Two coils in each dehumidifier, one cold and one hot, need their tubes: eight of this part per unit, 800,000 a year.

Measure from the coil's mid-width. Each part makes two parallel passes, 19 mm apart, through a stack of aluminium fins and through a steel plate at either end; the plates' outer faces are at ±85.6 mm. The holes suit a finished tube of 5 mm. At one end the two passes join each other. At the other, both stay open and enter copper sockets of 5.1 mm bore, 6 mm deep, whose mouths stand at 96 mm. There is 40 mm of room beyond each plate.

It carries propane at up to 26 bar, with a factor of 3 wanted, and must stay tight for the product's life.

One U-shaped tube makes both passes and leaves joints at one end only. Copper suits it: it bends, can be expanded into the fins from inside, and brazes to the copper sockets.

The tube is 5 × 0.4 mm. The passes are 19 mm apart, so the bend's radius is 9.5 mm, 1.9 diameters, and the outer wall thins there to 0.4 × 9.5 / 12 = 0.32 mm. At 26 bar that gives 2.6 × 4.2 / (2 × 0.32) = 17 MPa. Three times this is 51 MPa, under the 65 or so at which soft copper yields.

The straight legs are 198 mm long. Their open ends reach 102 mm from mid-width, which fills the sockets' 6 mm and keeps the brazing flame 10 mm off the plate. The closed end reaches 108 mm, well within its room. Each is cut from coil and bent once. The coil is bought at 4.8 × 0.42 mm, which slides through the 4.96 mm holes of the fins and plates; a mandrel then expands the legs to the 5 × 0.4 mm drawn. The bend stays as bought, slightly smaller and thicker than reckoned above, so its stress is a little lower.

The model, in OpenSCAD:

```openscad
// Hairpin, drawn as expanded. Its open ends lie on y = 0 and its bend points toward +y; the coil's mid-width is at y = 102.

$fn = 96;

TUBE_PITCH = 19;
TUBE_D = 5;
TUBE_WALL = 0.4;
HAIRPIN_LEG = 198;

leg = HAIRPIN_LEG;
d = TUBE_D;
wall = TUBE_WALL;

r = TUBE_PITCH / 2;
eps = 0.01;

// Solid rod along the hairpin's path; its open ends run past y = 0 by extra.
module rod(d, extra = 0) {
    for (z = [0, 2 * r])
        translate([0, -extra, z])
            rotate([-90, 0, 0])
                cylinder(d = d, h = leg + extra + eps);

    translate([0, leg, r])
        rotate([0, 90, 0])
            rotate_extrude(angle = 180)
                translate([r, 0])
                    circle(d = d);
}

difference() {
    rod(d);
    rod(d - 2 * wall, extra = 1);
}
```
